Two of these stiffen the front end of a mobile robot's welded frame, one at y 67.5 and one at y −67.5.

- Datum: floor under the drive axle's middle; x forward, z up, mm.
- Rear neighbour: a bulkhead whose front face is at x 90.
- Below: floor plate, z 25 to 30, ending at x 286. Above: main deck, z 137 to 145, ending at x 252 here. Both can be slotted.
- Ahead: the hood's front sheet, inner face at x 289.5, with a bumper outside it from z 30 to 45. From z 44.5 up, a panel lies against the back of that sheet and reaches in to x 288. The hood is lowered from above and needs 1 mm of room.
- Outboard, a caster sweeps in to y 71. Inboard, a control unit reaches y 56.
- Loads: 400 N down from a post at x 195; a 720 N push on the bumper, if one rib takes it all.
- Dry indoor use; 400 a year.

Only 15 mm lies between the control unit and the caster's sweep, so the rib is a flat plate without flanges: 5 mm S235, laser-cut, its outer face at y 70. The same blank serves both sides.

It fills the full 107 mm between floor and deck. The post's load bends it at the bulkhead by 400 × 105 = 42 N m; on 5 × 107²/6 = 9,540 mm³ that is 4.4 MPa. Two 30 mm tabs at top and bottom, at x 115 and 160, set it in both plates for welding.

Ahead of the deck the rib drops to a toe 13 mm high that runs on to x 288.5. It stands 1 mm behind the hood, level with the bumper, so a knock closes that gap and goes into the frame instead of denting the sheet. The toe's 65 mm² carry 720 N at 11 MPa.

CAD program (CadQuery, mm):

```python
"""Nose rib, drawn about y 0 with x and z from the robot's datum; it is placed at y 67.5 and at y -67.5."""

import cadquery as cq

HOOD_L = 582
SHEET = 1.5
FACE_GAP = 1
FRONT_X = HOOD_L / 2
IN_X = FRONT_X - SHEET
SKIRT_Z = 30
TOE_X, TOE_Z = IN_X - FACE_GAP, 43  # the frame backs the hood behind the bumper
FRAME_T = 5
MAIN_DECK_T = 8
TAB = 30
FLOOR_Z = SKIRT_Z - FRAME_T
MAIN_DECK_Z = 137
SHELF_Z = MAIN_DECK_Z + MAIN_DECK_T
MAIN_DECK_X = 252
FRONT_WALL_X = 87.5
NOSE_RIB_TABS = (115, 160)

REAR_X = FRONT_WALL_X + FRAME_T / 2

rib = (
    cq.Workplane("XZ")
    .moveTo(REAR_X, SKIRT_Z)
    .rect(MAIN_DECK_X - REAR_X, MAIN_DECK_Z - SKIRT_Z, centered=False)
    .extrude(FRAME_T / 2, both=True)
    .moveTo(MAIN_DECK_X, SKIRT_Z)
    .rect(TOE_X - MAIN_DECK_X, TOE_Z - SKIRT_Z, centered=False)
    .extrude(FRAME_T / 2, both=True)
    .pushPoints([(at, (FLOOR_Z + SHELF_Z) / 2) for at in NOSE_RIB_TABS])
    .rect(TAB, SHELF_Z - FLOOR_Z)
    .extrude(FRAME_T / 2, both=True)
)

result = rib
```
